An idler sprocket overhangs inside a conveyor rail, and an M10 bolt ties it to a slide on the rail's outside. What keeps the two apart is your piece.

Datum: the rail's outer face, where the slide lies. The rail is 4 mm thick, with a slot 18.5 wide that lets the idler move 16 mm to tension the chain. The idler's inner race is 20 across and begins 16 mm inside the datum; the chain's middle is at 22. The race must stay clamped fast and square.

With the drive at its peak, the chain pulls with up to 330 N in each run, so allow 660 N on the idler. Dry surroundings, a little chain oil. 50 a year.

The bolt alone would bend: 660 N at 22 mm is 14.5 N m. If a stiff sleeve is clamped between race and slide, the preload carries that moment instead.

The sleeve is 18 mm in diameter, which passes the 18.5 slot with 0.25 a side and fills most of the 20 mm race. A wide end face matters: with a 10.2 bore and 20 kN of preload, the joint would begin to open only at about 59 N m, four times the load.

The length is 16 mm, from slide to race. Both ends are faced, because any slant would tilt the sprocket against its chain.

It is C45 bright bar, drilled and parted off on the lathe, tumbled and zinc plated. Bright bar already has the outside diameter, so only bore and ends are cut.

The part in build123d (millimetres):

```python
"""Idler spacer. Runs in the deck rail's slot"""

from build123d import *

DECK_Y = 348
DECK_T = 4
CHAIN_Y = DECK_Y - 18
IDLER_SPACER_D = 18
ADD, CUT = Mode.ADD, Mode.SUBTRACT


def dots(spots, d, mode=ADD):
    with Locations(*spots):
        Circle(d / 2, mode=mode)


def peg(d, n0, n1, spots=((0, 0),), plane=Plane.XY, mode=ADD):
    with BuildSketch(plane.offset(n0)) as outline:
        dots(spots, d)
    extrude(outline.sketch, amount=n1 - n0, dir=plane.z_dir, mode=mode)


def hole(d, n0, n1, spots=((0, 0),), plane=Plane.XY):
    peg(d, n0, n1, spots, plane, CUT)


IDLER_STANDOFF = DECK_Y + DECK_T - CHAIN_Y - 6

with BuildPart() as spacer:
    peg(IDLER_SPACER_D, 0, IDLER_STANDOFF)
    hole(10.2, 0, IDLER_STANDOFF)

result = spacer.part
```
